The top edge of a spin coater's cabinet is where operators rest their hands and sleeves while they load wafers. A frame is wanted there that closes the space between the cabinet's outer wall and the wall of the spill tray inside it.
- Outer wall: stainless, 1.2 mm thick, 342 × 326 mm outside, corner radius 4 mm; at the rear it has only flanges at the corners, 20 and 36 mm wide.
- Tray wall: stainless, 1.5 mm thick, 322 × 306 mm inside, corner radius 1.5 mm inside, concentric with the outer wall.
- Both walls end at the same height, and the frame sits on both.
- The joint to the tray must hold liquid, and the outside must show no ledge or gap.
- A round lid, 298 mm across, lies in the middle and needs free air around it.
- Nothing may project beyond the outer wall, since a console stands against its right side.
- Resist, acetone and PGMEA are wiped off it.
- Yearly need: 120.

The frame is 10 mm wide, which covers the outer wall, the 7.3 mm hollow behind it and the tray's wall, and ends flush with both all round. The opening's corners have the tray's own radius of 1.5 mm: square ones would leave 0.6 mm of the rounded wall's top bare, a ledge that holds resist. Its opening of 322 × 306 mm leaves the lid 4 mm at front and rear and 12 mm at the sides.

I cut it in one piece from 3 mm 304 plate by laser. A frame of four strips would need a weld at every corner, in the most visible place on the cabinet. 304 welds to both walls and stands the solvents.

The thickness serves the hand. All round, the outer top edge is rounded to 3 mm, the full height of the plate, so the curve runs straight into the wall below and leaves no ledge. It is milled after welding, which also takes off any small step between frame and wall. The cutter runs on round the 4 mm corners: if the roundings of two sides merely crossed there, they would leave a point 2.4 mm above the wall, where it can catch a palm or a sleeve. The inner top edge gets only a 0.3 mm bevel.

The model, in OpenSCAD:

```openscad
// Cabinet rim.

$fn = 96;

FINE_EDGE = 0.3;
BEND_R = 4;
DEPTH = 326;
CABINET_W = 342;
RIM_W = 10;
RIM_T = 3;
OPENING_R = 1.5;  // the tray wall's corners, inside
eps = 0.01;

opening = [CABINET_W - 2 * RIM_W, DEPTH - 2 * RIM_W];

// the outer edge is rounded over, and the rounding follows the corners
module plate() {
    hull()
        for (x = [-1, 1], y = [-1, 1])
            translate([x * (CABINET_W / 2 - BEND_R), y * (DEPTH / 2 - BEND_R), 0])
                rotate_extrude()
                    translate([BEND_R - RIM_T, 0])
                        intersection() {
                            circle(r = RIM_T);
                            square(RIM_T);
                        }
}

module opening_outline(bevel = 0) {
    offset(r = OPENING_R + bevel)
        square([opening[0] - 2 * OPENING_R, opening[1] - 2 * OPENING_R], center = true);
}

module opening_cutter() {
    translate([0, 0, -eps])
        linear_extrude(RIM_T + 2 * eps)
            opening_outline();

    // chamfer around the top of the opening
    hull() {
        translate([0, 0, RIM_T - FINE_EDGE])
            linear_extrude(eps)
                opening_outline();
        translate([0, 0, RIM_T])
            linear_extrude(eps)
                opening_outline(FINE_EDGE);
    }
}

difference() {
    plate();
    opening_cutter();
}
```
